Two lifts in a microplate stacker each need a carriage, 1,000 a year, to join a lead nut, a ball-guide block and a 2 mm thick fork. Measured from the screw's axis and the fork's underside, the nut has a 22 mm flange, with M3 threads 8 mm before and behind the axis, and a 10 mm boss, 10 mm long, that must stand through the fork as a rim against spills; the guide block's face is 44.5 mm behind the axis, with M3 threads 15 mm apart across and 10 mm in height, centred 17 mm down; the fork fixes 8 mm before and behind the axis and 30 mm behind it. A home switch has a 4 mm slot, 18 mm left of the axis on one lift and right on the other, ending 52 mm behind it; its beam, 5.5 mm below the fork at rest, must clear after 1 mm of rise. The lift's load of 50 N acts on the axis, but a jammed motor can push 190 N (130 N mm on a greased Tr8x2 screw, friction 0.1) against a stop 30 mm behind it.

The carriage is an angle: a shelf under the fork and an upright on the guide block. The nut's flange pushes up under the shelf, so the stack does not hang on screws.

The shelf is 6.5 mm thick. The nut's boss then passes shelf and fork and stands 1.5 mm proud. The same thickness puts the lower edge of the switch flags 1 mm below the beam at rest, as the homing asks. There is a 2 mm flag on each side, so one part serves both lifts, and each ends 1 mm short of the slot's bottom.

A jam makes 190 x 30 = 5700 N mm. The weakest section is the 5.5 mm upright at its upper screws, where 17.2 mm of width is left: 5700 / (17.2 x 5.5² / 6) = 66 MPa, low for 6061-T6.

I mill it from a block, from above and then from below, with rounded inside corners. The guide block's holes are drilled in a jig, and it is anodised.

The model, in build123d:

```python
"""Lift carriage: the screw's axis is at x = y = 0, the guide block lies toward +Y, and the fork's underside is at z = 51."""

from build123d import *

NEST_L = 128.4
NEST_YS = (-91, -181)
FOOT_H = 10
HOUSING_X = 80
SHEET = 1.5
SOFFIT_Z = 71
TAIL_Y = 330
GATE_Z = 155
SOCKET_Y = 308
USB_X = -20
USB_HOLES = [(10.5, 0), (-10.5, 0)]
FLOOR_Z = 14
PLATE_T = 6
FRONT_Y = 24
REAR_Y = 264
SILL_Z = 94.5
SPINE_Z = 109
POST_T = 8
OUTER_X = HOUSING_X - SHEET
INNER_X, EDGE_X = OUTER_X - PLATE_T, OUTER_X - PLATE_T / 2
TOWER_Y, DECK_Z = FRONT_Y - PLATE_T, SPINE_Z + PLATE_T
BOARD_T = 1.6
BOARD_Z = 240
BOARD_GAP = 5
BOARD_HOLES = [(0, -11), *[(u, v) for u in (-61, 61) for v in (-50, 50)]]
MAGAZINE_YS = (87, 204)
WALL_Y = 47.6
FRAME_X = 77
BOSS_X = 81
STUD_Z = 169
HANDLE_Z = 556
HANDLE_W = 17
SLEEVE = 0.6
BAR_W = 18
BAR_T = 2
BAR_Z = HANDLE_Z - HANDLE_W / 2 - SLEEVE - BAR_W / 2
HEEL_Z = 165.5
DOG_GAP = 0.8
CAM_X = 73
CAM_Z = 151
CAM_D = 7.94
CAM_YS = (35, 275.5)
CAM_FLAG_R = 14
CAM_SPACER = 23
COUPLING_L = 16
COUPLING_HUB = 5
SEAT_BAR_Z = 143
LOCK_FRONT = (92, 77, 164.5)
GUIDE_H = 10
SHAFT_FLAT = 0.5
POST_Y = sum(MAGAZINE_YS) / 2
LIFT_RAIL_Y = POST_Y - POST_T / 2 - MAGAZINE_YS[0]
LIFT_NUT_Z = 44.5
LIFT_BLOCK_Z = 34
FORK_Z = 51
FORK_T = 2
LIFT_FLAG_X = 18
LIFT_HOME = 1
ARM_HOME = 5
BELT_X = 20
BELT_Z = 120
IDLER_Y = -5
DRIVE_Y = 314
CLAMP_Y = 7
CARRIER_BLOCK_Y = 12
FLAG_X = -20
BRIDGE_Z = DECK_Z + GUIDE_H
BRIDGE_T = 6
ARM_SCREW = (-34, -3.5)
ARM_BLOCK_Z = 264
SHELF_Z = 287
ARM_FLAG_X = -44
WRIST_CENTRES = 71.6
WRIST_BELT_Z = 254
WRIST_MOTOR_Z = 260
EAR_X = 40
EAR_Y = -34
WRIST_Y = -171
BEAM_Z, BEAM_TOP, POSTS, POST_H = 237, 249, ((-7, -55), (7, -55), (0, -139)), 38
LINK_Z = 222
BOX_X = 34
BOX_Y = 41
BOX_TOP = 230
BOX_COVER = 2
FINGER_Y = 45
FINGER_HOLES = ((-6, 196), (-6, 186), (16, 186))
BRACKET_X = 8.5
OVAL_Z = 211
WRIST_MOTOR_Y = WRIST_Y + WRIST_CENTRES
UP, DOWN, RIGHT, LEFT, BACK, FORE = (0, 0, 1), (0, 0, -1), (1, 0, 0), (-1, 0, 0), (0, 1, 0), (0, -1, 0)
SIDES = (1, -1)
CUT = Mode.SUBTRACT
UNDER = (Align.CENTER, Align.CENTER, Align.MAX)


def at(x, y, z, out=UP, x_dir=None):
    return Plane((x, y, z), x_dir=x_dir, z_dir=out).location


HERE, HALF_TURN = Location(), Rot(Z=180)
MAGAZINES = [Pos(Y=y) for y in MAGAZINE_YS]
FLANKS = [m * turn for m in MAGAZINES for turn in (HERE, HALF_TURN)]
LIFTS = [MAGAZINES[0], MAGAZINES[1] * HALF_TURN]
GRIPPER = Pos(Y=NEST_YS[0])
JAWS = [GRIPPER, GRIPPER * HALF_TURN]
CAMS = [Pos(CAM_X, 0, CAM_Z), Pos(-CAM_X, 0, CAM_Z) * Rot(Y=180)]
CAM_MOTORS = [c * at(0, REAR_Y + PLATE_T + CAM_SPACER, 0, FORE, LEFT) for c in CAMS]
COUPLINGS = [c * at(0, CAM_YS[1] - COUPLING_HUB, 0, BACK, LEFT) for c in CAMS]
COUPLING_BORES = ((CAM_D, COUPLING_HUB / 2), (4, COUPLING_L - COUPLING_HUB / 2))
PULLEYS = [Pos(BELT_X, DRIVE_Y, BELT_Z), at(0, WRIST_MOTOR_Y, WRIST_BELT_Z, DOWN, RIGHT)]
BOARD = at(0, REAR_Y + PLATE_T + BOARD_GAP, BOARD_Z, BACK, LEFT)
SENSORS = [*[at(-LIFT_FLAG_X, POST_Y - s * POST_T / 2, LIFT_NUT_Z + LIFT_HOME, (0, -s, 0), LEFT) for s in SIDES],
           at(FLAG_X, 316, DECK_Z, UP, LEFT), at(ARM_FLAG_X, TOWER_Y, BEAM_TOP + 12.5 + ARM_HOME, FORE, LEFT)]
PLATE_SENSOR = at(32, TOWER_Y, GATE_Z + 12, FORE, RIGHT)


def square(u, v, across, along=None):
    """The four corners of a hole pattern."""
    return [(u + i * across / 2, v + j * (along or across) / 2) for i in SIDES for j in SIDES]


SCREWS = {
    "sides": ("Cap screw M3x10", [at(s * EDGE_X, y, FOOT_H, DOWN) for s in SIDES for y in (60, 228)]),
    "post": ("Cap screw M3x10", [at(x, POST_Y, FOOT_H, DOWN) for x in (-26, 18)]),
    "front bulkhead": ("Button screw M3x12", [at(s * EDGE_X, TOWER_Y, z, FORE) for s in SIDES for z in (34, 122, 148, 182)]),
    "rear bulkhead": ("Button screw M3x12", [at(s * EDGE_X, REAR_Y + PLATE_T, z, BACK) for s in SIDES for z in (34, 122)]),
    "spine": ("Button screw M3x12", [at(x, POST_Y, DECK_Z) for x in (-13, 20)]),
    "sills": ("Cap screw M3x20", [at(x, 0, SILL_Z, DOWN) for x in (-11, 20)], [Pos(Y=FRONT_Y - 3), Pos(Y=REAR_Y + 3)]),
    "board": ("Button screw M3x12", [BOARD * Pos(u, v, BOARD_T) for u, v in BOARD_HOLES]),
    "panel foot": ("Button screw M3x6", [at(s * 50, 277, FLOOR_Z + SHEET) for s in SIDES]),
    "panel top": ("Black screw M3x8", [at(x, TAIL_Y, SPINE_Z + 3, BACK) for x in (-29, -11)]),
    "usb": ("Button screw M2.5x4", [at(USB_X + x, SOCKET_Y, SOFFIT_Z, DOWN) for x, _ in USB_HOLES]),
    "housing": ("Black screw M3x8", [at(s * HOUSING_X, y, 128, (s, 0, 0)) for s in SIDES for y in (40, 61)]),
    "housing side": ("Black screw M3x8", [at(HOUSING_X, y, 22, RIGHT) for y in (84, 212)]),
    "front cover": ("Tapping screw 4.2x16", [at(s * 75, FRONT_Y, z, BACK) for s in SIDES for z in (200, 345)]),
    "rear cover": ("Tapping screw 4.2x16", [at(s * 73, REAR_Y, z, FORE) for s in SIDES for z in (227, 317)]),
    "lift sensors": ("Button screw M3x5", [s * Pos(10, 0, 1.5) for s in SENSORS[:2]]),
    "carrier sensor": ("Button screw M3x6", [SENSORS[2] * Pos(10, 0, 1.5)]),
    "arm sensor": ("Button screw M3x6", [SENSORS[3] * Pos(10, 0, 1.5)]),
    "plate sensor": ("Button screw M3x12", [PLATE_SENSOR * Pos(s * 5, 2, 7) for s in SIDES]),
    "lift motors": ("Cap screw M3x8", [at(x, y, FOOT_H, DOWN) for m in MAGAZINE_YS for x, y in square(0, m, 31)]),
    "lift rails": ("Cap screw M3x8", [o * at(0, LIFT_RAIL_Y - 3, z + k, FORE) for o, z in zip(LIFTS, (22, 42)) for k in (0, 60)]),
    "lift block": ("Cap screw M3x8", [at(x, LIFT_RAIL_Y - GUIDE_H - 5.5, z, FORE) for x, z in square(0, LIFT_BLOCK_Z, 15, 10)], LIFTS),
    "lift nut": ("Cap screw M3x12", [at(0, s * 8, FORK_Z + FORK_T) for s in SIDES], LIFTS),
    "fork": ("Cap screw M3x8", [at(0, 30, FORK_Z + FORK_T)], LIFTS),
    "carrier guide": ("Cap screw M3x8", [at(0, y, DECK_Z + 3) for y in (-1, 19, 119, 219, 319)]),
    "carrier motor": ("Button screw M2.5x10", [at(x, y, DECK_Z) for x, y in square(BELT_X, DRIVE_Y, 23)]),
    "bridge": ("Countersunk screw M3x8", [at(x, y, BRIDGE_Z + BRIDGE_T - 0.5) for x, y in square(0, CARRIER_BLOCK_Y, 15, 16)]),
    "idler": ("Button screw M3x25", [at(BELT_X, IDLER_Y, BELT_Z + 4.5)]),
    "belt clamp": ("Button screw M3x12", [at(BELT_X + 0.5, CLAMP_Y, BRIDGE_Z + BRIDGE_T)]),
    "rails": ("Button screw M3x25", [at(s * (NEST_L / 2 + SHEET), y, BRIDGE_Z + 3, (s, 0, 0)) for s in SIDES for y in (-5, 6)]),
    "ears": ("Button screw M3x16", [at(s * EAR_X, EAR_Y + 5, BRIDGE_Z + 3, (-s, 0, 0)) for s in SIDES]),
    "strips": ("Button screw M2.5x10", [at(s * (NEST_L / 2 + SHEET), y + k * 27, 125, (s, 0, 0)) for s in SIDES for y in NEST_YS for k in SIDES]),
    "pulley": ("Set screw M3x4", [at(6, 0, 7, RIGHT)], PULLEYS),
    "seat": ("Button screw M3x16", [at(EDGE_X, s * 31, SEAT_BAR_Z) for s in SIDES], FLANKS),
    "cam motor": ("Cap screw M2.5x30", [at(0, s * 14, -1.5, DOWN) for s in SIDES], CAM_MOTORS),
    "cam flag": ("Cap screw steel M3x16", [at(1.5 - CAM_FLAG_R, REAR_Y - 4.5, 0, LEFT)], CAMS),
    **{name: (f"Set screw M3x{length}", [at(d / 2 - SHAFT_FLAT + length, 0, z, RIGHT)], COUPLINGS)
       for name, length, (d, z) in zip(("shaft hub", "motor hub"), (4, 6), COUPLING_BORES)},
    "front blocks": ("Countersunk screw M3x20", [at(s * LOCK_FRONT[0], MAGAZINE_YS[0] + k * 8, 139, (s, 0, 0)) for s in SIDES for k in SIDES]),
    "rear blocks": ("Button screw M3x16", [at(s * INNER_X, y, 129, (-s, 0, 0)) for s in SIDES for y in (205, 250)]),
    "wall": ("Cap screw M3x8", [at(FRAME_X - 3, y, 181, RIGHT) for y in (-36, 0, 36)], FLANKS),
    "stud": ("Cap screw M4x5", [at(BOSS_X, 0, STUD_Z, RIGHT)], FLANKS),
    "dog": ("Set screw M4x8", [at(74.1, s * 17, HEEL_Z + DOG_GAP - 8, DOWN) for s in SIDES], FLANKS),
    "cross bar": ("Pan screw M4x6", [at(s * 61.5, -WALL_Y - BAR_T, BAR_Z, FORE) for s in SIDES], MAGAZINES),
    "arm guide": ("Cap screw M3x8", [at(0, TOWER_Y - 3, z, FORE) for z in (170, 230, 290)]),
    "arm block": ("Cap screw M3x16", [at(x, TOWER_Y - GUIDE_H - 13.5, z, FORE) for x, z in square(0, ARM_BLOCK_Z, 15, 16)]),
    "arm nut": ("Cap screw M3x16", [at(ARM_SCREW[0] + s * 8, ARM_SCREW[1], BEAM_TOP + 12.5) for s in SIDES]),
    "arm motor": ("Countersunk screw M3x12", [at(x, y, SHELF_Z, DOWN) for x, y in square(*ARM_SCREW, 31)]),
    "shelf": ("Button screw M3x12", [at(ARM_SCREW[0] + s * 9, FRONT_Y, SHELF_Z + POST_T / 2, BACK) for s in SIDES]),
    "beam": ("Cap screw M4x16", [at(0, y, BEAM_Z + 4.5, DOWN) for y in (-9, 2)]),
    "wrist motor": ("Cap screw M2.5x20", [at(x, y, WRIST_MOTOR_Z - 16.5, DOWN) for x, y in square(0, WRIST_MOTOR_Y, 23)]),
    "wrist pulley": ("Set screw M3x4", [at(0, WRIST_Y + 9.5, WRIST_BELT_Z + 7, BACK)]),
    "arm cover": ("Cap screw M3x8", [at(x, y, BEAM_TOP + POST_H + 2) for x, y in POSTS]),
    "link": ("Button screw M3x35", [at(s * 9, 11 - BOX_Y, LINK_Z, BACK) for s in SIDES], [GRIPPER]),
    "box covers": ("Black screw M3x8", [at(s * (BOX_X + BOX_COVER), k * 35, LINK_Z, (s, 0, 0)) for s in SIDES for k in SIDES], [GRIPPER]),
    "bracket": ("Button screw M2.5x8", [at(-28, s * 24, BOX_TOP) for s in SIDES], [GRIPPER]),
    "grip motor": ("Button screw M2.5x4", [at(BRACKET_X + 1.5, s * 14, OVAL_Z, RIGHT) for s in SIDES], [GRIPPER]),
    "grip cam": ("Set screw M3x3", [at(0, 0, OVAL_Z + 4.5)], [GRIPPER]),
    "finger": ("Cap screw M3x8", [at(x, -FINGER_Y - SHEET, z, FORE) for x, z in FINGER_HOLES], JAWS),
}
CLEARANCE = {2: 2.4, 2.5: 2.9, 3: 3.4, 4: 4.5, 4.2: 4.5}


def screw_size(kind):
    return [float(n) for n in kind.split()[-1].lstrip("M").split("x")]


def seats(group, origin=HERE):
    """Where the heads of a group of screws bear, as seen from an origin."""
    _, places, origins = (*SCREWS[group], [HERE])[:3]
    return [origin.inverse() * o * p for o in origins for p in places]


def bore(places, d, depth):
    with Locations(*places):
        Cylinder(d / 2, depth, align=UNDER, mode=CUT)


def clear(*groups, origin=HERE, sunk=0, play=0):
    """Clearance holes for groups of screws, counterbored if sunk."""
    for group in groups:
        kind = SCREWS[group][0]
        d, length = screw_size(kind)
        bore(seats(group, origin), CLEARANCE[d] + play, length)
        with Locations(*[seat * Pos(Z=sunk) for seat in seats(group, origin)]):
            if kind.startswith("Countersunk"):
                Cone(0, 3.4 + sunk, 3.4 + sunk, align=UNDER, mode=CUT)
            elif sunk:
                Cylinder(d + play / 2, sunk, align=UNDER, mode=CUT)


def tap(*groups, origin=HERE, past=2):
    """Tapped holes that end past the screws' tips."""
    for group in groups:
        d, length = screw_size(SCREWS[group][0])
        bore(seats(group, origin), d, length + past)


def level(z):
    return Plane.XY.offset(z)


def block(xs, ys, zs, mode=Mode.ADD):
    with Locations((min(xs), min(ys), min(zs))):
        Box(*(abs(b - a) for a, b in (xs, ys, zs)), align=Align.MIN, mode=mode)


def outline(*corners, mode=Mode.ADD):
    """A polygon in the open sketch; a corner's third number is its radius."""
    face = Face(Wire.make_polygon([c[:2] for c in corners]))
    for u, v, r in (c for c in corners if len(c) == 3):
        face = face.fillet_2d(r, [face.vertices().sort_by_distance((u, v, 0))[0]])
    add(face, mode=mode)


def both_halves(*half):
    return [*half, *[(-c[0], *c[1:]) for c in reversed(half)]]


x, y = LIFT_FLAG_X, LIFT_RAIL_Y - GUIDE_H
with BuildPart() as p:
    with BuildSketch(level(LIFT_NUT_Z)):  # with a flag for the home switch on each side
        outline(*both_halves((12, -13), (12, y - 15, 4), (x + 1, y - 8), (x + 1, y + 6.5), (x - 1, y + 6.5), (x - 1, y, 2.2)))
    extrude(amount=FORK_Z - LIFT_NUT_Z)
    block((-12, 12), (y - 5.5, y), (LIFT_BLOCK_Z - 9.5, FORK_Z))
    bore([(0, 0, FORK_Z)], 10.2, 12)
    clear("lift block", "lift nut", origin=LIFTS[0])
    tap("fork", origin=LIFTS[0], past=5)

result = p.part
```
